- Pivot on which a folding propeller blade turns.
- The blade's eye is 6 mm thick with a Ø8.2 mm hole, in glass-filled nylon.
- Two washers, each 1 mm when fitted, lie either side of the eye; their bores are 8.4 mm.
- The eye and washers sit between hub and end plate, whose faces are 8.0 mm apart. An M4 screw passes through both on the pivot's axis.
- The blade pulls sideways with 950 N at full speed. Hub and plate must share it.
- It folds by hand, 90° either way, and must stay free when the screw is tight.
- Wet conditions; 480 a year.

If the screw squeezed the eye, the blade would jam. The bush is therefore as long as the gap, 8 mm, and takes the clamping itself. The washers alone load the eye.

Each end passes on 475 N. By friction at 0.15 that needs 3.2 kN of clamp force. On the section between 8 mm outside and 4.1 mm bore, 37 mm², this is 86 MPa. It suits 7075-T6, which weighs a third of steel on a spinning hub.

On the eye, 950 N over 8 × 6 mm bears with 20 MPa. The 8 mm outside leaves 0.2 mm of play for folding.

It is a plain ring, turned and parted off from bar, then tumbled and anodised against the wet.

The part in CadQuery (millimetres):

```python
"""Blade bush."""

import cadquery as cq

HUB_GAP = 8
BLADE_BUSH = (8, 4.1, HUB_GAP)  # clamped between hub and plate, so that both carry the blade's 950 N


def ring(d, inside, length):
    """A plain tube, washer or spacer standing on z = 0."""
    return cq.Workplane("XY").circle(d / 2).circle(inside / 2).extrude(length)


result = ring(*BLADE_BUSH)
```
